The front half of an ultrasonic distance sensor holds two transducers and shuts the housing, 200,000 times a year. With z 0 at the joint with the back half and z forward, the eyes lie at y ±16 mm and the back's rim is two 22.4 mm circles joined by a 22 mm wide middle; the 1.2 mm board has its front at z -1.4 mm, a screw of 2.2 x 9.5 mm comes through it on each eye's axis from a seat at z -6.2 mm, and a strip of the back stands up to z 10 mm at x -11 to -9.7 mm, y ±7 mm. Each transducer is 10 mm in diameter and 7.1 mm high, with its front at z 12.5 mm and two 0.7 mm legs 5 mm apart that are soldered into the board; a glued light ring of 14.9 mm, 2.6 mm high, sits with its back at z 12.6 mm, has the stub of its gate there, up to 0.5 mm high and 5.8 mm off the eye's axis, and is lit by a lamp at x 1.7 mm, y ±22.5 mm, the head may stand 18 mm high, and it must bear a 10 N knock.

Two round barrels follow the rim, 0.1 mm inside it so that no edge stands out, with a lower bridge between them. They rise to 16 mm, which puts the rings and transducers behind a rounded edge that takes the knocks.

Each barrel is stepped inside: a 15 mm seat for the ring, a gutter 13.2 mm across and 0.6 mm deep for the stub of its gate, then a 10.2 mm pocket whose floor at z 5.4 mm sets the transducer's height. A 1.3 mm hole lets the lamp's light into the ring.

Screw and transducer share one axis, so one boss serves both. It reaches from the pocket's floor down to the board, with a 1.8 mm pilot hole in the middle and a 1.1 mm hole on each side that guides a leg into the board. The screw bites 4.7 mm deep.

The bridge is set back on one side for the back's strip.

ABS glues well and takes tapping screws. It is injection moulded without slides: everything lies along z, and the mould's halves meet round the joint at z 0 and in the holes through the eyes.

Beside walls of 1.2 to 1.3 mm, thicker places would sink on the outside. With a plain square pocket the bridge would have 3.5 mm at its +x side and 3 mm on top, so its core follows its outside and leaves 1.3 mm. Each barrel's rim would be solid over 3.4 mm round the ring, so a groove runs up behind it to z 14.4 mm, from 8.7 to 9.6 mm off the eye's axis, and leaves 1.2 to 1.7 mm.

The part in build123d (millimetres):

```python
"""Sensor face. The joint with the back half lies at z 30 here, so heights are 30 mm more than in the brief."""

from build123d import *

GAP = 0.1
DRAFT = 0.6
GATE_SINK = 0.5  # keeps a gate's stub clear of a face that runs or seats
SENSOR_W = 22
FACE_Z = 30
SENSOR_L = 46
EYE_D, EYE_Y, BRIDGE_W, BRIDGE_Z = 22.4, 16, 13, 41
EYE_RING_D, EYE_RING_Z, TRANSDUCER_D, TRANSDUCER_Z, TRANSDUCER_LEGS = 15, 42.6, 10, 35.4, 5
SENSOR_WALL = 1.2
SONAR_Z = 27.4
GUTTER_R = 6.6
GUTTER_Z = EYE_RING_Z - GATE_SINK - GAP
PILOT_D = 1.7
BOSS_D = 4.4
BOARD_T = 1.2
SIDES = (-1, 1)
X = (1, 0, 0)
ACROSS_Y = Plane(origin=(0, 0, 0), x_dir=X, z_dir=(0, -1, 0))  # sketch x, z; heights run along -y


def span(x0, x1, y0, y1, r=0):
    with BuildSketch() as s:
        with Locations(((x0 + x1) / 2, (y0 + y1) / 2)):
            Rectangle(abs(x1 - x0), abs(y1 - y0))
        if r:
            fillet(s.vertices(), r)
    return s.sketch


def discs(d, spots=((0, 0),)):
    with BuildSketch() as s:
        with Locations(*spots):
            Circle(d / 2)
    return s.sketch


def polygon(points, r=0):
    with BuildSketch() as s:
        with BuildLine():
            Polyline(*points, close=True)
        make_face()
        if r:
            fillet(s.vertices(), r)
    return s.sketch if s.face().normal_at().Z > 0 else Sketch([-s.face()])


def mirrored(half):
    """A closed outline from its half at positive x."""
    return [*half, *((-x, y) for x, y in reversed(half))]


def strip(a, b, d):
    with BuildSketch() as s:
        SlotCenterPoint(((a[0] + b[0]) / 2, (a[1] + b[1]) / 2), b, d)
    return s.sketch


def pad(outline, z0, z1, draft=0, plane=Plane.XY, mode=Mode.ADD):
    """Extrudes the outline from height z0 to z1; with draft it narrows toward z1."""
    solid = extrude(outline, abs(z1 - z0), taper=draft, mode=Mode.PRIVATE)
    solid = plane.offset(z0).location * (solid if z1 > z0 else solid.mirror(Plane.XY))
    if mode != Mode.PRIVATE:
        add(solid, mode=mode)
    return solid


def pocket(outline, z0, z1, draft=0, plane=Plane.XY):
    pad(outline, z0, z1, draft, plane, Mode.SUBTRACT)


def turned(profile, places=(Location(),), mode=Mode.ADD):
    """Revolves (radius, height) points, or a sketch of them, about z at each place."""
    sketch = profile if isinstance(profile, Sketch) else polygon(profile)
    solid = revolve(Plane.XZ * sketch, Axis.Z, mode=Mode.PRIVATE)
    add([place * solid for place in places], mode=mode)


EYES = [(0, s * EYE_Y) for s in SIDES]
EYE_LAMPS = [(1.7, s * (EYE_Y + 6.5)) for s in SIDES]
HEAD_SCREWS = EYES  # each between the legs of a transducer
TRANSDUCER_PINS = [(t * TRANSDUCER_LEGS / 2, s * EYE_Y) for s in SIDES for t in SIDES]

r, w, web = EYE_D / 2 - 0.1, SENSOR_W / 2 - 0.1, TRANSDUCER_Z - SENSOR_WALL
ring, seat, under = EYE_RING_D / 2, TRANSDUCER_D / 2 + GAP, GUTTER_Z - SENSOR_WALL
eyes = [Pos(*spot) for spot in EYES]
with BuildSketch() as barrel:
    with BuildLine():
        Polyline((ring, SENSOR_L - 1.3), (0, SENSOR_L - 1.3), (0, FACE_Z), (r, FACE_Z), (r - 0.2, SENSOR_L - 1))
        ThreePointArc((r - 0.2, SENSOR_L - 1), (r - 0.6, SENSOR_L - 0.2), (r - 1.4, SENSOR_L))
        Line((r - 1.4, SENSOR_L), (ring, SENSOR_L - 1.3))
    make_face()
with BuildPart() as part:
    pad(polygon([(w, FACE_Z), (w - 0.1, BRIDGE_Z - 4), (BRIDGE_W / 2, BRIDGE_Z), (-BRIDGE_W / 2, BRIDGE_Z), (1.6 - w, BRIDGE_Z - 3), (1.5 - w, FACE_Z)]), -EYE_Y, EYE_Y, plane=ACROSS_Y)
    pad(polygon(mirrored([(w - 3, -10), (w - 0.05, -5), (w - 0.05, 5), (w - 3, 10)])), FACE_Z, SENSOR_L, DRAFT, mode=Mode.INTERSECT)
    turned(barrel.sketch, eyes)
    turned([(0, FACE_Z), (r - 1.3, FACE_Z), (r - 1.55, SENSOR_L - 1.6), (ring + 1.25, SENSOR_L - 2), (ring + 1.2, under + 0.9), (ring + 0.3, under),
            (seat + 1.3, under), (seat + 1.1, web), (0, web)], eyes, Mode.SUBTRACT)  # ends in a groove behind the rim, which keeps it from sinking
    pocket(span(-7.3, 7.3, -10, 10), FACE_Z, web, DRAFT)
    # The bridge's core: its side view, and its plan between the barrels' walls
    core = pad(polygon([(w, FACE_Z), (w, BRIDGE_Z - 5.9), (BRIDGE_W / 2 - 0.5, BRIDGE_Z - 1.3), (0.6 - BRIDGE_W / 2, BRIDGE_Z - 1.3), (2.9 - w, BRIDGE_Z - 3.5), (2.8 - w, FACE_Z)]),
               -EYE_Y, EYE_Y, plane=ACROSS_Y, mode=Mode.PRIVATE)
    plan = polygon(mirrored([(w - 4.5, -10), (w - 1.35, -4.6), (w - 1.35, 4.6), (w - 4.5, 10)])) - discs(2 * r - 0.2, EYES)
    add(core & pad(plan, FACE_Z, BRIDGE_Z, DRAFT, mode=Mode.PRIVATE), mode=Mode.SUBTRACT)
    turned([(0, TRANSDUCER_Z), (seat, TRANSDUCER_Z), (seat + 0.1, GUTTER_Z), (GUTTER_R, GUTTER_Z), (GUTTER_R, EYE_RING_Z), (ring, EYE_RING_Z), (ring, SENSOR_L), (0, SENSOR_L)], eyes, Mode.SUBTRACT)
    for x, y in HEAD_SCREWS:  # the screw boss also guides the transducer's legs into the board
        pad(strip((x - 2, y), (x + 2, y), BOSS_D), web, SONAR_Z + BOARD_T, DRAFT)
    pocket(discs(PILOT_D + GAP, HEAD_SCREWS), SONAR_Z + BOARD_T, TRANSDUCER_Z, DRAFT)
    pocket(discs(1.1, TRANSDUCER_PINS), TRANSDUCER_Z, SONAR_Z, DRAFT)
    pocket(discs(1.3, EYE_LAMPS), EYE_RING_Z, under)  # lets each lamp into its ring

result = part.part
```
